Job: carry a robot arm's shoulder joint on its turntable. Measure from the turntable's centre, on its top face, with x toward the arm and z up.

The turntable has M6 threads at x = 22 and 38, y = ±61. The joint's flange meets your part at x = 57, with its axis at z = 82. It is 70 mm across, with a 30 mm spigot 3 mm high, six M6 threads on a 54 mm circle, the first 30 degrees from y, and a 5 mm dowel at y = -27. Its screws are driven from the turntable's side, and cables pass through its hollow middle.

The part also closes one end of a housing of 2 mm sheets. Their inside is 136 wide and 126 high with 30 mm bevels on top. They need M3 threads at x = 54: at z = 12, 48 and 84 on each side, 9.2 either way from the middle of each bevel, and at y = ±26 on top.

The joint gives 180 N m at its peak, and the loaded arm weighs 18 kg. Outdoor use, 20 a year.

One piece has to be both the arm's bracket and the housing's end wall, so I mill it from a block of 6061-T6. That keeps the flange's face square to the foot without a joint between them.

The foot is 10 mm thick and takes four M6 screws. The peak of 180 N m over their 122 mm spacing puts 180 / 0.122 / 2 = 740 N on each, which M6 carries easily.

Behind the flange the wall is 12 mm thick, across a boss 100 mm wide. Outside the boss it drops to 6 mm, enough to hold M3 threads in its edge for the sheets. The space over the foot is cleared out, so that a driver gets straight to the six flange screws. Two ribs 8 mm thick remain at its sides and brace the wall up to the joint's height.

The 30 mm bore centres the flange and leaves its hollow middle open for the cables. A 5 mm hole takes the dowel.

The part in build123d (millimetres):

```python
"""Shoulder block."""

import math
from build123d import *

def sin(degrees):
    return math.sin(math.radians(degrees))


def cos(degrees):
    return math.cos(math.radians(degrees))


def polar(radius, degrees, about=(0, 0)):
    return about[0] + radius * cos(degrees), about[1] + radius * sin(degrees)


def around(count, diameter, start=0, about=(0, 0)):
    return [polar(diameter / 2, start + 360 * k / count, about) for k in range(count)]


def corners(x, y, about=(0, 0)):
    return [(about[0] + a * x, about[1] + b * y) for a in (-1, 1) for b in (-1, 1)]


def row(count, pitch, middle=0):
    return [middle + (k - (count - 1) / 2) * pitch for k in range(count)]


CLEAR = {3: 3.4, 4: 4.5, 5: 5.5, 6: 6.6, 8: 9}  # clearance holes, ISO 273
OUTPUT_D = 30
FLANGE_SCREWS = around(6, 54, 30)
DOWEL_D = 5
DOWEL_R = 27
SHOULDER_H = 82
SHOULDER_R = 50
SHOULDER_X0, SHOULDER_X1, SHOULDER_WALL, EAR_T = 14, 57, 12, 10
TOWER_X0, TOWER_HALF, TOWER_H, TOWER_BEVEL, TOWER_CHEEK_T = -42, 68, 126, 30, 8  # the housing of screwed plates round the shoulder
SHOULDER_SCREWS = corners(8, 61, (30, 0))
LINK_WALL = 6
ADD, CUT = Mode.ADD, Mode.SUBTRACT
FROM_BASE = (Align.CENTER, Align.CENTER, Align.MIN)


def facing(origin, way, across=None):
    """A place whose z points along way."""
    return Location(Plane(origin, x_dir=across or ((0, 1, 0) if way[0] else (1, 0, 0)), z_dir=way))


def spots(points, at, way=1, axis="z"):
    """Places on a face square to an axis; points hold the other two coordinates."""
    k = "xyz".index(axis)
    return [facing((*p[:k], at, *p[k:]), tuple(way * (i == k) for i in range(3))) for p in points]


def rod(d, points, start, end, axis="z", mode=ADD):
    with Locations(*spots(points, min(start, end), 1, axis)):
        Cylinder(d / 2, abs(end - start), align=FROM_BASE, mode=mode)


def drill(d, points, start, end, axis="z"):
    rod(d, points, start, end, axis, CUT)


def lead_in(d, points, at, way=1, axis="z"):
    """A chamfer of 0.5 at the mouth of a bore."""
    with Locations(*spots(points, at, -way, axis)):
        Cone(d / 2 + 0.5, d / 2 - 0.5, 1, align=FROM_BASE, mode=CUT)


def at_each(places, holes):
    return [(a + x, b + y) for a, b in places for x, y in holes]


def bevelled(half, low, high, bevel):
    return [(half, low), (half, high - bevel), (half - bevel, high), (bevel - half, high), (-half, high - bevel), (-half, low)]


TOWER_OUTLINE = bevelled(TOWER_HALF, 0, TOWER_H, TOWER_BEVEL)
TOWER_EDGES = list(zip(TOWER_OUTLINE, TOWER_OUTLINE[1:]))


def tower_face(a, b):
    """The middle of the face from a to b, with z outward."""
    return facing((0, (a[0] + b[0]) / 2, (a[1] + b[1]) / 2), (0, b[1] - a[1], a[0] - b[0]))


def tower_screws(a, b):
    span = math.dist(a, b) - 24
    count = 2 + (span > 60)
    return [(x, y) for x in (TOWER_X0 + TOWER_CHEEK_T / 2, SHOULDER_X1 - LINK_WALL / 2) for y in row(count, span / (count - 1))]


def tower_wall(x, thickness):
    """An end of the housing, tapped along its edges for the plates."""
    with BuildSketch(Plane.YZ.offset(x)) as outline:
        Polygon(*TOWER_OUTLINE, align=None)
    extrude(outline.sketch, thickness)
    with Locations(*[tower_face(*edge) * Pos(*at) for edge in TOWER_EDGES for at in tower_screws(*edge)]):
        Cylinder(3 / 2, 16, mode=CUT)


axis, inside = [(0, SHOULDER_H)], SHOULDER_X1 - LINK_WALL
with BuildPart() as piece:
    tower_wall(inside, LINK_WALL)
    with BuildSketch(Plane.YZ.offset(SHOULDER_X0)):  # boss, ribs and feet
        Polygon(*bevelled(SHOULDER_R, 0, TOWER_H - 6, 32), align=None)
        Rectangle(2 * TOWER_HALF, EAR_T, align=(Align.CENTER, Align.MIN))
        fillet(vertices().filter_by(lambda v: math.dist((abs(v.X), v.Y), (SHOULDER_R, EAR_T)) < 0.1), 5.2)
    extrude(amount=inside - SHOULDER_X0)
    with BuildSketch(Plane.YZ.offset(SHOULDER_X0)):
        with Locations((0, EAR_T)):
            RectangleRounded(2 * SHOULDER_R - 16, 2 * TOWER_H, 24, align=(Align.CENTER, Align.MIN))
        with Locations((0, SHOULDER_H)):
            Rectangle(2 * TOWER_HALF, TOWER_H, align=(Align.CENTER, Align.MIN))
    extrude(amount=SHOULDER_X1 - SHOULDER_X0 - SHOULDER_WALL, mode=CUT)
    drill(OUTPUT_D, axis, SHOULDER_X0, SHOULDER_X1, "x")
    lead_in(OUTPUT_D, axis, SHOULDER_X1, 1, "x")
    drill(CLEAR[6], at_each(axis, FLANGE_SCREWS), SHOULDER_X0, SHOULDER_X1, "x")
    drill(DOWEL_D, [(-DOWEL_R, SHOULDER_H)], SHOULDER_X0, SHOULDER_X1, "x")
    drill(CLEAR[6], SHOULDER_SCREWS, 0, EAR_T)

result = piece.part
```
